When a 45 mm pin is driven through a roller bearing in a balancer's eye, the bearing's inner ring needs backing against the robot arm's cheek behind it. That is this part's job, 1,500 times a year. Measured from the bearing's face, the cheek's seat lies 35 away and is 55 across. The eye has a recess behind the bearing, 76 across and 4 deep, and then a cast opening that widens from 63.6 to 64 at its outer face, at 8. The inner ring's face measures 45 to 56. The part has to be held by the eye alone while the balancer is hung, since nobody can reach in to place it. In service the eye swings on the bearing and the part stands still with the pin.

A plain sleeve would do the backing but would drop out before the pin arrives. So I turn a sleeve with a thin flange and put it into the eye before the bearing.

The flange is 74 across and 2 thick. It lies in the 76 recess and can't pass the 64 opening, while the 54 mm body does, with at least 4.8 clear all round. The flange starts 1 mm from the sleeve's end, so it touches neither the bearing's outer ring nor the floor of the recess when the eye swings.

The sleeve is 34.8 long in a space of 35. The 0.2 lets the eye drop into place between the cheeks, and is taken up when the pin pushes the ring over. Its end, 54 across, bears on the inner ring only. The bore is 45.3, free on the pin.

Its heaviest load is the push during fitting, so C45 bar is enough.

CAD program (CadQuery, mm):

```python
"""Crank spacer. z runs along the pin toward the cheek: the bearing's face lies at z = 119, the cheek's seat at 154."""

import cadquery as cq

SPOT_FACE = 2
BEARINGS = {"22209": (45, 85, 28)}
EDGE_BREAK = 0.5

BALANCER_Y = -165
RING_OUT = -272
DISC_OUT = -113
CRANK_PIN = 45
PIN_SEAT = RING_OUT + SPOT_FACE
SPACER_D, SPACER_SEAT = 54, DISC_OUT - 3
EYE_BEARING = [BALANCER_Y - PIN_SEAT + side * BEARINGS["22209"][2] / 2 for side in (-1, 1)]
SPACER_FLANGE = 74
SPACER_FLOAT = 0.2
EYE_RECESS = 4

start = EYE_BEARING[1]
end = SPACER_SEAT - PIN_SEAT - SPACER_FLOAT

flange = (
    cq.Workplane("XY")
    .workplane(offset=start + 1)
    .circle(SPACER_FLANGE / 2)
    .extrude(EYE_RECESS - 2)
    .edges("%CIRCLE")
    .chamfer(EDGE_BREAK)
)

result = (
    cq.Workplane("XY")
    .workplane(offset=start)
    .circle(SPACER_D / 2)
    .extrude(end - start)
    .union(flange)
    .faces(">Z")
    .workplane(origin=(0, 0, end))
    .hole(CRANK_PIN + 0.3)
    .faces("<Z or >Z")
    .edges()
    .chamfer(EDGE_BREAK)
)
```
